- Locks an 80 g battery pack in the side of a camera pan head, in any attitude; a finger slides it open.
- Datum: pan axis for x and y; z = 0 at this part's mid-height.
- Pack: slides in toward −y until it meets the bracket, its face at x 44.6. Its notch, 5.6 mm wide and 9.8 mm high, then lies at y 24.7 and reaches x 46.6. The pack must lock by itself.
- Guide hole for the locking end: 5.3 × 9.3 mm at y 24.5, through the bracket up to x 44.5. The wall before it (x 33.5 to 36.5) is open from y 21.85 to 28.75.
- Channel: y 36.85 to 44.5, 9.3 mm high; its floor and its side at y 36.85 run only from x 13 to 23. Stops at x 33.5 (closed) and x 8 (open); travel 2.6 mm.
- Encoder board behind the wall: its back at x 27.1, up to y 31. The latch must stay clear of it when open.
- Finger knob: M3 × 6 screw at x 26.5 when closed, head seated at y 44.35.
- Spring: 3.5 mm outside, 0.4 mm stainless wire, 12 active coils, 16 mm free; on y 39.7, from the stop at x 8; 11.6 mm long when closed.
- Dry, dusty, no grease. 1,500 a year.

Finger and pack are some 20 mm apart in y, so the latch is an L: a slide in the channel, and a 3.2 mm web behind the wall that carries a 5 mm wide bolt out to the pack. I mill it from 9 mm thick acetal, which slides dry on aluminium and plastic; 0.15 mm of play on each face keeps it free in dust.

Closed, the bolt reaches x 46.3, which is 1.7 mm into the notch. Opened by 2.6 mm it lies 0.9 mm below the pack's face. Its leading corner is ramped, 2.2 mm deep over 3.5 mm, so the arriving pack pushes it back unaided. The other flank is square and holds the pack's 0.8 N however the head is turned. On its way in the pack presses the bolt against the side of the guide hole. A straight flank would then lie at y 21.85, and the notch begins only at y 21.9, so the tip could hang on the rim by 0.05 mm. From x 44 to the tip that flank is therefore set back 0.3 mm, to y 22.3, and clears the rim by 0.25 mm; a slope 1 mm long leads to it, which spares the cutter a sharp inner corner. In return, the locked pack can shift up to 0.55 mm before the flank stops it.

The slide's tail ends at x 10.6, so it meets the far stop after exactly its travel. A bore of 3.8 × 9 mm in the tail houses the spring, which pushes with about 2.8 N when closed. The knob's thread is cut straight into the acetal, through the slide's full width.

The model, in CadQuery:

```python
"""Battery latch. Drawn closed, about its middle plane. The pack rides over the bolt's ramp, and the bolt drops into its notch."""

import cadquery as cq

M3 = 3
BAY_X = 36.5
BAY_WALL = 3
KNOB_X = 26.5
LATCH_T, LATCH_TRAVEL, LATCH_PLAY, LATCH_R, BOLT_ROOT_R = 9, 2.6, 0.15, 3.2, 1.6
LATCH_STOP_X = 8
LATCH_Y0 = 37
LATCH_Y1 = 44.5
BOLT_Y, BOLT_W, BOLT_TIP, BOLT_RAMP, LATCH_WEB = 24.5, 5, 46.3, (2.2, 3.5), 3.2
BOLT_RELIEF_X, BOLT_RELIEF, BOLT_RELIEF_RUN = 44, 0.3, 1  # the square flank is set back from here to the tip, to clear the notch's rim
LATCH_SPRING_Y, LATCH_BORE_D, LATCH_BORE_DEEP = 39.7, 3.8, 9
BAY_IN_X = BAY_X - BAY_WALL


def rounded(thickness, *corners):
    """A plate about the XY plane, its outline through corners (x, y, radius)."""
    plate = cq.Workplane("XY").polyline([c[:2] for c in corners]).close().extrude(thickness / 2, both=True)
    for x, y, radius in corners:
        if radius:
            plate = plate.edges("|Z").edges(cq.selectors.NearestToPointSelector((x, y, 0))).fillet(radius)
    return plate


tail, face, web = LATCH_STOP_X + LATCH_TRAVEL, LATCH_Y1 - LATCH_PLAY, BAY_IN_X - LATCH_WEB
low, high, r = BOLT_Y - BOLT_W / 2, BOLT_Y + BOLT_W / 2, LATCH_R + 0.2
latch = rounded(
    LATCH_T,
    (web, low, 1),
    (BOLT_RELIEF_X - BOLT_RELIEF_RUN, low, 0),
    (BOLT_RELIEF_X, low + BOLT_RELIEF, 0),
    (BOLT_TIP, low + BOLT_RELIEF, 0),
    (BOLT_TIP, high - BOLT_RAMP[1], 0),
    (BOLT_TIP - BOLT_RAMP[0], high, 0),
    (BAY_IN_X, high, BOLT_ROOT_R),
    (BAY_IN_X, face, r),
    (tail, face, r),
    (tail, LATCH_Y0, 0),
    (web, LATCH_Y0, 2),
)
spring_bore = cq.Workplane("YZ", origin=(tail, LATCH_SPRING_Y, 0)).circle(LATCH_BORE_D / 2).extrude(LATCH_BORE_DEEP)
knob_hole = cq.Workplane("XZ", origin=(KNOB_X, face, 0)).circle(M3 / 2).extrude(face - LATCH_Y0)

result = latch.cut(spring_bore).cut(knob_hole)
```
